This houses an air-driven tool lock on a robot wrist, 1,000 a year, in oil mist, at 7 bar and as light as possible. In mm from the robot's face, and degrees about the axis: six M10 mounting screws on a 125 circle from 30°, with a 10 dowel at 120° or 300°; a 105 cover seated at 3.4 and a 107.46 cage pilot at 43 (twelve M3 on 95.5, twelve M6 on 97.6, from 24°); an 84 piston (two Rc 1/8 feeds) whose seal sweeps 11 to 32; two M5 sensors at 6°, 8 and 36.5 up. The tool bears at 55, where two 13 pin shanks (144 circle, −54° and 126°, 5.4 kN sideways each) and eight 14.7 rubber bushings (163 circle, ±28°, 46.5°, 143° to 217° by 18.5°) enter, fed by Rc 3/8 hoses; the cage pulls 15 kN, and modules bolt on at ±90°, 76.5 out. A flat ready-to-lock sensor (28 x 8 x 5.5, one M3 screw 81.5 out) lies in the tool face at 0°, and its 3 lead runs along the robot side to the module at 90°.

One block must be cylinder, manifold and load path, so I cut it from 7075-T6 bar: turned first, then milled on both faces and all round, and anodised. A round of 188 mm leaves room outside the air passages for the hose threads.

The bore is opened to 85 mm at both ends. Air can then pass round the piston's rim, and the seal, which stays between 11 and 32 mm, crosses no port or sensor hole. Bore and cage register are cut in one chucking, so that the piston's stem runs true in the cage.

Each hose port is drilled 19 mm deep but threaded for only 10.4 mm; the 8 mm riser drops in behind the thread and leaves it whole. The pin holes are 20.5 mm deep under a 3 mm collar recess, long enough to spread 5.4 kN in aluminium. The M10 counterbores break into the cage's recess, but the cage's pilot stays 0.77 mm clear of the screw heads. A pocket at 6° gives the sensors a flat wall.

The model, in CadQuery:

```python
"""Body."""

from math import cos, hypot, radians, sin, sqrt
import cadquery as cq

M3 = (3, 0.5, 2.5)
M4 = (4, 0.7, 3.3)
M6 = (6, 1, 5)
PIPE_1_8, PIPE_3_8 = (9.73, 0.907, 8.55), (16.66, 1.337, 14.95)  # Rc 1/8 and Rc 3/8, ISO 7-1: tapers that seal in the thread
RUN_OUT = 3  # pitches drilled beyond a blind thread
BODY_D, BODY_H, FLATS, BODY_CHAMFER = 188, 55, 153, 1.2
RECESS_D, REGISTER_D, RECESS_DEPTH = 109, 107.5, 12  # the register stays clear of the mounting screws' heads
SEAT_Z = BODY_H - RECESS_DEPTH
BORE, RELIEF_D, RELIEF_ZS, RAMP_L = 84, 85, (9.5, 38), 1.5
GLAND_D = 89.2
GLAND_DEPTH = 1.15
COVER_D = 105
COVER_Z = 3.4
COVER_PCD = 95.5
MOUNT_PCD, MOUNT_ANGLE, MOUNT_D, MOUNT_CBORE, MOUNT_CBORE_DEPTH, WINDOW_W = 125, 30, 11, 17.5, 13.5, 10
DOWEL_D = 10
DOWEL_DEPTH = 12
DOWEL_ANGLES = (120, 300)
LINES = [(30, 28), (46.5, 46.5), *[(180 + 18.5 * k,) * 2 for k in range(-2, 3)], (-30, -28)]
BUSHING_PCD, PORT_Z, DRIVE_ANGLE, LOCK_Z, UNLOCK_Z = 163, BODY_H / 2, -43, 8.5, 37
PORT_THREAD_L, PORT_DEPTH, DRIVE_THREAD_L = 10.4, 19, 8.5
PORT_CLEARANCE = 5  # the port cutters start outside the round side
RISER_D, RISER_PCD = 8, 158.5  # each riser lies behind its port's thread
DRIVE_AIM = -40  # the ducts pass between two screws
DUCT_D, DUCT_L, DUCT_ZS = 4.5, 53, (7.8, 38.7)
PLUG_AT = (-13, 64)
MODULE_HOLES = [(side * x, z) for side in (-1, 1)
                for x, z in ((25, 50.5), (25, 41.5), (25, 32.5), (43, 18), (43, 35), (42, 45))]
SMALL_THREAD_L = 8
LABEL_W, LABEL_H, LABEL_R, LABEL_DEPTH = 22.5, 28.5, 2, 0.5
POCKET_ANGLE, POCKET_BACK, POCKET_LEFT, POCKET_RIGHT, POCKET_H, POCKET_R, POCKET_CHAMFER = 6, 57, -31, 17.5, 42, 6.5, 1
ENTRY_H, CHANNEL_NOSE_R = 18, 3.5
CHANNEL_H, CHANNEL_BEND_R, ENTRY_END, ENTRY_R = 16, 12, (71, 32), 5.5  # lower under the ports
CHANNEL_MOUTH = [(69.5, 21), (95, 21), (95, 35), (79, 33)]
CHANNEL_RUN = [(77, 42.5), (60.5, 59), (31, 59), (31, 80), (19, 80), (19, 47), (55.5, 47), (66, 36.5)]
SENSOR_HOLE_D, SENSOR_ZS = 5.2, (8, 36.5)
TIE_THREAD_L = 7
CHANNEL_TIES = [(62, 49), (25, 66)]
READY_SCREW_X = 81.5
SLOT_W, SLOT_DEPTH, FLARE_X, FLARE_R = 8.6, 5.8, 75, 4
NOTCH_W, NOTCH_X, CROSS_X, CROSS_L = 3.5, 91, 62, 14
SLOT_Z = BODY_H - SLOT_DEPTH
CLOCK = 24  # angle of the first cage screw and cover screw
PILOT_H = 5
REGISTER_H = PILOT_H - (RECESS_D - REGISTER_D) / 2
SCREW_PCD = 97.6
SCREWS = 12
SCREW_THREAD_L = 16
PIN_PCD = 144
PIN_ANGLE = -54
PIN_SEAT_D = 22.2
COLLAR_H = 3
SHANK_BORE, SHANK_L = 13, 20  # the shank takes the side load; the set screw only keeps the pin in
SHANK_BORE_L = SHANK_L + 0.5
SHANK_LEAD_IN = 1  # clears the round root under the collar
STUD_THREAD_L = 12
BUSHING_SEAT_D = 14
BUSHING_SEAT_DEPTH = 10
CARRIER_Z = sum(SENSOR_ZS) / 2
CARRIER_SCREW_PITCH = 10
CARRIER_THREAD_L = 6


def polar(r, angle):
    return r * cos(radians(angle)), r * sin(radians(angle))


def radial(r, angle, z, aim=None):
    """An upright place that faces outward, or along aim."""
    aim = angle if aim is None else aim
    return cq.Location(cq.Plane((*polar(r, angle), z), (*polar(1, aim + 90), 0), (*polar(1, aim), 0)))


def circle_of(pcd, count, start=0):
    return [polar(pcd / 2, start + 360 * k / count) for k in range(count)]


def at_height(z, places):
    return [cq.Location((x, y, z)) for x, y in places]


def from_below(z, places):
    return [cq.Location((x, y, z), (1, 0, 0), 180) for x, y in places]


MOUNTS = circle_of(MOUNT_PCD, 6, MOUNT_ANGLE)
DOWELS = [polar(MOUNT_PCD / 2, angle) for angle in DOWEL_ANGLES]
COUPLING_SCREWS = circle_of(SCREW_PCD, SCREWS, CLOCK)
COVER_SCREWS = circle_of(COVER_PCD, SCREWS, CLOCK)
PINS = circle_of(PIN_PCD, 2, PIN_ANGLE)
BUSHINGS = [polar(BUSHING_PCD / 2, angle) for _, angle in LINES]
RISERS = [polar(RISER_PCD / 2, angle) for _, angle in LINES]
PORTS = [radial(BODY_D / 2 + PORT_CLEARANCE, angle, PORT_Z) for angle, _ in LINES]
DRIVE_PORTS = [radial(BODY_D / 2, DRIVE_ANGLE, z, DRIVE_AIM) * cq.Location((0, 0, PORT_CLEARANCE))
               for z in (LOCK_Z, UNLOCK_Z)]
DUCTS = [radial(BODY_D / 2, DRIVE_ANGLE, z, DRIVE_AIM) for z in DUCT_ZS]
SENSORS = [radial(POCKET_BACK, POCKET_ANGLE, z) for z in SENSOR_ZS]
CARRIER_SCREWS = [radial(POCKET_BACK, POCKET_ANGLE, CARRIER_Z + side * CARRIER_SCREW_PITCH / 2) for side in (-1, 1)]


def drill_depth(thread, length):
    return length + RUN_OUT * thread[1]


def tapped_hole(part, places, thread, length):
    return part.pushPoints(places).cboreHole(thread[2], thread[0], length, drill_depth(thread, length))


def corners(part, *places):
    """The upright edges nearest to these places."""
    edges = part.edges("|Z").vals()
    return part.newObject([min(edges, key=lambda e: hypot(e.Center().x - x, e.Center().y - y)) for x, y in places])


def body_plan(height):
    x, y = sqrt((BODY_D / 2) ** 2 - (FLATS / 2) ** 2), FLATS / 2
    return (
        cq.Workplane("XY")
        .moveTo(x, -y)
        .threePointArc((BODY_D / 2, 0), (x, y))
        .lineTo(-x, y)
        .threePointArc((-BODY_D / 2, 0), (-x, -y))
        .close()
        .extrude(height)
    )


def pocketed_plan(height):
    pocket = (
        cq.Workplane("XY")
        .box(BODY_D, POCKET_RIGHT - POCKET_LEFT, height, centered=False)
        .translate((POCKET_BACK, POCKET_LEFT, 0))
        .rotate((0, 0, 0), (0, 0, 1), POCKET_ANGLE)
    )
    return body_plan(height).cut(pocket)


def entry_plan(height):
    """The cable channel's entry, beside the sensor pocket."""
    entry = cq.Workplane("XY").polyline([*CHANNEL_MOUTH[:3], ENTRY_END]).close().extrude(height)
    plan = pocketed_plan(height).cut(entry)
    plan = corners(plan, ENTRY_END).fillet(ENTRY_R)
    return corners(plan, CHANNEL_MOUTH[2], (BODY_D / 2, POCKET_LEFT)).fillet(CHANNEL_NOSE_R)


def robot_face_plan(height):
    """The cable channel runs from the sensor pocket, round a mounting hole, to the module flat on the +Y side."""
    channel = cq.Workplane("XY").polyline([*CHANNEL_MOUTH, *CHANNEL_RUN]).close().extrude(height)
    plan = pocketed_plan(height).cut(channel)
    plan = corners(plan, *[place for place in CHANNEL_RUN if place[1] < FLATS / 2]).fillet(CHANNEL_BEND_R)
    return corners(plan, CHANNEL_MOUTH[0], *CHANNEL_MOUTH[2:], (BODY_D / 2, POCKET_LEFT)).fillet(CHANNEL_NOSE_R)


def ready_slot():
    """The seat of the ready-to-lock sensor, flared on one side for its lead."""
    start, end = CROSS_X - NOTCH_W / 2, BODY_D / 2 + SLOT_W
    slot = (
        cq.Workplane("XY", origin=(0, 0, SLOT_Z))
        .polyline([(start, -SLOT_W / 2), (FLARE_X, -SLOT_W / 2), (end, FLARE_X - end - SLOT_W / 2),
                   (end, SLOT_W / 2), (start, SLOT_W / 2)])
        .close()
        .extrude(SLOT_DEPTH)
    )
    return corners(slot, (FLARE_X, -SLOT_W / 2)).fillet(FLARE_R)


body = body_plan(BODY_H).faces(">Z").edges().chamfer(BODY_CHAMFER)

# Sensor pocket and cable channel
pocket = (
    cq.Workplane("YZ", origin=(POCKET_BACK, 0, 0))
    .center((POCKET_LEFT + POCKET_RIGHT) / 2, POCKET_H - BODY_H / 2)
    .rect(POCKET_RIGHT - POCKET_LEFT, BODY_H)
    .extrude(BODY_D / 2)
    .edges("|X")
    .fillet(POCKET_R)
    .rotate((0, 0, 0), (0, 0, 1), POCKET_ANGLE)
)
body = body.cut(pocket)
mouth = body.edges().filter(
    lambda e: e.Center().x > FLATS / 2 and e.Center().z > 1 and hypot(e.Center().x, e.Center().y) > BODY_D / 2 - 1
)
body = mouth.chamfer(POCKET_CHAMFER)
for plan, height in ((entry_plan(ENTRY_H), ENTRY_H), (robot_face_plan(CHANNEL_H), CHANNEL_H)):
    body = body.cut(cq.Workplane("XY").circle(BODY_D).extrude(height).cut(plan))
body = body.pushPoints(SENSORS).hole(SENSOR_HOLE_D, POCKET_BACK - BORE / 2 + 1)
body = tapped_hole(body, CARRIER_SCREWS, M3, CARRIER_THREAD_L)
body = tapped_hole(body, from_below(CHANNEL_H, CHANNEL_TIES), M3, TIE_THREAD_L)

# Cylinder, relieved at both ends, between the recesses of cover and cage
low, high = RELIEF_ZS
cylinder = (
    cq.Workplane("XZ")
    .polyline([
        (0, 0), (COVER_D / 2, 0), (COVER_D / 2, COVER_Z),
        (GLAND_D / 2, COVER_Z), (GLAND_D / 2, COVER_Z + GLAND_DEPTH), (RELIEF_D / 2, COVER_Z + GLAND_DEPTH),
        (RELIEF_D / 2, low), (BORE / 2, low + RAMP_L), (BORE / 2, high - RAMP_L), (RELIEF_D / 2, high),
        (RELIEF_D / 2, SEAT_Z - GLAND_DEPTH), (GLAND_D / 2, SEAT_Z - GLAND_DEPTH), (GLAND_D / 2, SEAT_Z),
        (REGISTER_D / 2, SEAT_Z), (REGISTER_D / 2, SEAT_Z + REGISTER_H), (RECESS_D / 2, SEAT_Z + PILOT_H),
        (RECESS_D / 2, BODY_H), (0, BODY_H),
    ])
    .close()
    .revolve(360, (0, 0, 0), (0, 1, 0))
)
body = body.cut(cylinder)
body = tapped_hole(body, at_height(SEAT_Z, COUPLING_SCREWS), M6, SCREW_THREAD_L)
body = tapped_hole(body, from_below(COVER_Z, COVER_SCREWS), M3, SMALL_THREAD_L)

# Mounting holes; their counterbores open into the recess
body = body.pushPoints(at_height(BODY_H, MOUNTS)).cboreHole(MOUNT_D, MOUNT_CBORE, MOUNT_CBORE_DEPTH)
windows = (
    cq.Workplane("XY", origin=(0, 0, SEAT_Z))
    .polarArray(RECESS_D / 2, MOUNT_ANGLE, 360, len(MOUNTS))
    .rect(WINDOW_W, WINDOW_W)
    .extrude(RECESS_DEPTH)
)
body = body.cut(windows)
body = body.pushPoints(from_below(0, DOWELS)).hole(DOWEL_D, DOWEL_DEPTH)

# Pin seats and plug
body = body.pushPoints(at_height(BODY_H, PINS)).hole(PIN_SEAT_D, COLLAR_H)
body = body.pushPoints(at_height(BODY_H - COLLAR_H, PINS)).cskHole(
    SHANK_BORE, SHANK_BORE + 2 * SHANK_LEAD_IN, 90, SHANK_BORE_L
)
body = tapped_hole(body, at_height(BODY_H - COLLAR_H, PINS), M6, SHANK_BORE_L + STUD_THREAD_L)
body = tapped_hole(body, at_height(BODY_H, [PLUG_AT]), M4, SMALL_THREAD_L)

# Air passages
body = body.pushPoints(at_height(BODY_H, BUSHINGS)).hole(BUSHING_SEAT_D, BUSHING_SEAT_DEPTH)
body = body.pushPoints(at_height(BODY_H, RISERS)).hole(RISER_D, BODY_H - PORT_Z)
body = body.pushPoints(PORTS).cboreHole(
    PIPE_3_8[2], PIPE_3_8[0], PORT_THREAD_L + PORT_CLEARANCE, PORT_DEPTH + PORT_CLEARANCE
)
body = tapped_hole(body, DRIVE_PORTS, PIPE_1_8, DRIVE_THREAD_L + PORT_CLEARANCE)
body = body.pushPoints(DUCTS).hole(DUCT_D, DUCT_L)

# Sensor slot, with a corner relief and a notch in its ledge
relief = (
    cq.Workplane("XY", origin=(0, 0, SLOT_Z))
    .moveTo(CROSS_X, 0)
    .slot2D(CROSS_L, NOTCH_W, 90)
    .extrude(SLOT_DEPTH)
)
body = body.cut(ready_slot().union(relief))
notch = (
    cq.Workplane("XY", origin=(0, 0, POCKET_H))
    .moveTo(BODY_D / 2, 0)
    .slot2D(2 * (BODY_D / 2 - NOTCH_X) + NOTCH_W, NOTCH_W)
    .extrude(SLOT_Z - POCKET_H)
)
body = body.cut(notch)
body = body.pushPoints(at_height(SLOT_Z, [(READY_SCREW_X, 0)])).hole(M3[0], SLOT_Z - POCKET_H)

# Module flats; both have the same holes
for angle in (90, -90):
    flat = radial(FLATS / 2, angle, 0)
    body = tapped_hole(body, [flat * cq.Location((x, z, 0)) for x, z in MODULE_HOLES], M4, SMALL_THREAD_L)
label = (
    cq.Workplane("XZ", origin=(0, -FLATS / 2, BODY_H / 2))
    .rect(LABEL_W, LABEL_H)
    .extrude(-LABEL_DEPTH)
    .edges("|Y")
    .fillet(LABEL_R)
)
body = body.cut(label)

result = body
```
